A spotlight's tube, its top cap and the tilt pivots all meet in this part, which tilts 29.7 degrees each way inside a cone. Measured from the tilt axis, the tube (M26 x 0.75 outside) comes from below and ends at 14.5 mm, the cap (M31 x 0.75 inside, 34.8 mm across) sits at 15 mm with 6.5 mm of thread, and two opposite M2.5 screws on the axis, with 5 mm of thread, seat their 4 mm shoulders 26.85 mm from the centre, between lugs 55.3 mm apart; the cone's neck, 60.8 mm across, ends 0.6 mm below the axis, its throat, 35 mm across, ends 2.6 mm below the axis, and two spring coils, 8.2 mm thick and 15.6 mm long, lie across the radius with their centres 35.2 mm out and 8.8 mm up, and must be passed at any swivel. A disc spring between its head and the lug pulls each screw outward with 120 N, the tube may be pushed with 30 N at 185.5 mm below the axis, and wires pass through the middle; 20,000 a year.

Threads, ears and a wire passage in one piece suit a die casting in A380, drawn along the tube's axis without slides.

- **Hub:** threaded M26 inside for the tube and M31 outside for the cap, with 1.5 mm reliefs where the threads end. The tube butts on a shoulder around a 22 mm opening for the wires.
- **Plate:** 56 x 41.5 mm and 1.5 mm thick, with rounded ends that pass the spring coils at full tilt. A rib 1.7 mm deep under its edge stiffens it.
- **Ears:** about 5 mm thick at the axis, enough for the screws' 5 mm of thread. Their outer faces are milled, since the screw shoulders seat there, and stand 0.8 mm clear of the lugs.
- **Stays:** a 3 mm web joins each ear to the hub and takes the 120 N that would otherwise bend the ear outward.

It is powder coated with threads and seats masked.

CAD program (CadQuery, mm):

```python
"""Collar."""

import math

import cadquery as cq

LUG_R = 4.5
LUG_Y = 29.65
SCREW_D = 2.5
PIVOT_L = 3
DISC_SET = 0.35
PIVOT_GIVE = 0.15  # lug and ear are drawn unloaded; the disc spring bends them together by so much, and then stands at its set height
SCREW_Y = LUG_Y + DISC_SET - PIVOT_GIVE
PLATE_L, PLATE_W, PLATE_CORNER, PLATE_T, PLATE_TOP = 56, 41.5, 8, 1.5, 14.5
PLATE_EDGE = 0.5
RIB_L, RIB_W, RIB_CORNER, RIB_T, RIB_H = 55, 36.5, 5.5, 1.5, 1.7
EAR_R, EAR_T = 4, 5.3
EAR_Y = SCREW_Y - PIVOT_L
STAY_T, STAY_H = 3, 5.5  # a web from the hub to each ear bears the disc spring's pull
HUB_D, HUB_Z, HUB_TOP, HUB_BORE = 31, 7, 22, 22  # M31 x 0.75 outside
PITCH, RELIEF_W = 0.75, 1.5  # fine threads of tube and cap
HUB_RELIEF_D = 29.8
TUBE_RELIEF_D = 26.4
CAP_D = 34.8
CAP_Z = PLATE_TOP + 0.5
TUBE_D = 26
TUBE_TOP = 14.5
TUBE_THREAD = 9


def corners(*points):
    """Selects the corners nearest to these points."""
    selector = cq.NearestToPointSelector(points[0])
    for point in points[1:]:
        selector = selector + cq.NearestToPointSelector(point)
    return selector


def oblong(length, width, corner):
    return (
        cq.Sketch()
        .circle(length / 2)
        .rect(width, 2 * length, mode="i")
        .vertices()
        .fillet(corner)
        .reset()
    )


def rib_outline(grow):
    return oblong(RIB_L + 2 * grow, RIB_W + 2 * grow, RIB_CORNER + grow)


def pocket_outline(grow):
    return oblong(
        RIB_L - 2 * RIB_T + 2 * grow, RIB_W - 2 * RIB_T + 2 * grow, RIB_CORNER - RIB_T + grow
    ).rect(PLATE_W, 2 * (EAR_Y - EAR_T) - 0.4 + 2 * grow, mode="i")


def drafted(outline, top, depth, taper):
    """A block from the outline at the top downwards, narrowing by the taper."""
    grow = -depth * math.tan(math.radians(taper))
    return (
        cq.Workplane("XY", origin=(0, 0, top))
        .placeSketch(outline(0), outline(grow).moved(cq.Location(cq.Vector(0, 0, -depth))))
        .loft()
    )


def collar_casting():
    under, hub, bore = PLATE_TOP - PLATE_T, HUB_D / 2, (TUBE_D - PITCH) / 2
    rib = under - RIB_H
    collar = drafted(rib_outline, under, under + EAR_R, 1)
    # pocket inside the rib
    collar = collar.cut(drafted(pocket_outline, under, under + EAR_R, -2))
    # below the rib only the ears stand
    ears = (
        cq.Workplane("XZ", origin=(0, PLATE_L / 2, 0))
        .moveTo(-EAR_R, 0)
        .threePointArc((0, -EAR_R), (EAR_R, 0))
        .lineTo(EAR_R + 0.3, rib)
        .lineTo(PLATE_W, rib)
        .lineTo(PLATE_W, under)
        .lineTo(-PLATE_W, under)
        .lineTo(-PLATE_W, rib)
        .lineTo(-EAR_R - 0.3, rib)
        .close()
        .extrude(PLATE_L)
        .edges("|Y")
        .edges(cq.selectors.BoxSelector((-EAR_R - 1, -1, rib - 0.1), (EAR_R + 1, 1, rib + 0.1)))
        .fillet(1.5)
    )
    collar = collar.intersect(ears)
    # stays behind the ears
    stays = (
        cq.Workplane("XY", origin=(0, 0, under))
        .rect(STAY_T, 2 * EAR_Y - EAR_T)
        .extrude(-STAY_H, taper=2)
    )
    plate = (
        cq.Workplane("XY", origin=(0, 0, under))
        .placeSketch(oblong(PLATE_L, PLATE_W, PLATE_CORNER))
        .extrude(PLATE_T)
        .faces(">Z")
        .edges()
        .fillet(PLATE_EDGE)
    )
    core = cq.Workplane("XY").circle(hub - 1).extrude(HUB_TOP)
    collar = collar.union(stays).union(plate).cut(core)
    # hub
    points = [
        (bore - 0.3, HUB_Z),
        (hub - 0.2, HUB_Z),
        (hub, under),
        (hub + 1.1, under),
        (CAP_D / 2, PLATE_TOP - 0.5),
        (CAP_D / 2, CAP_Z + 0.3),
        (hub + 0.55, CAP_Z + 0.3),
        (hub + 0.3, HUB_TOP),
        (hub - 2.2, HUB_TOP),
        (hub - 2.6, TUBE_TOP + 2),
        (HUB_BORE / 2, TUBE_TOP + 2),
        (HUB_BORE / 2 + 0.15, TUBE_TOP - 0.3),
        (bore - 0.7, TUBE_TOP - 0.3),
    ]
    section = (
        cq.Sketch()
        .polygon(points + points[:1])
        .vertices(corners((hub, under), (hub + 0.55, CAP_Z), (hub - 2.6, TUBE_TOP + 2)))
        .fillet(0.8)
        .reset()
    )
    collar = collar.union(cq.Workplane("XZ").placeSketch(section).revolve())
    return (
        collar.edges("|Y")
        .edges(
            cq.selectors.BoxSelector(
                (-STAY_T, -PLATE_L, under - 0.1), (STAY_T, PLATE_L, under + 0.1)
            )
        )
        .fillet(0.8)
    )


# threads for cap and tube, with their reliefs
cap_thread = (
    cq.Workplane("XY", origin=(0, 0, CAP_Z))
    .circle(HUB_D / 2 + 2)
    .circle(HUB_D / 2)
    .extrude(HUB_TOP)
)
cap_relief = (
    cq.Workplane("XY", origin=(0, 0, CAP_Z))
    .circle(HUB_RELIEF_D / 2 + 2)
    .circle(HUB_RELIEF_D / 2)
    .extrude(RELIEF_W)
)
tube_thread = (
    cq.Workplane("XY", origin=(0, 0, TUBE_TOP)).circle(TUBE_D / 2).extrude(-TUBE_THREAD)
)
tube_relief = (
    cq.Workplane("XY", origin=(0, 0, TUBE_TOP)).circle(TUBE_RELIEF_D / 2).extrude(-RELIEF_W)
)

# seats for the screws' shoulders
seats = (
    cq.Workplane("XY")
    .pushPoints([(0, -EAR_Y - 1), (0, EAR_Y + 1)])
    .box(3 * EAR_R, 2, 2 * LUG_R)
)
screw_holes = (
    cq.Workplane("XZ", origin=(0, PLATE_L / 2, 0)).circle(SCREW_D / 2).extrude(PLATE_L)
)

result = (
    collar_casting()
    .cut(cap_thread)
    .cut(cap_relief)
    .cut(tube_thread)
    .cut(tube_relief)
    .cut(seats)
    .cut(screw_holes)
)
```
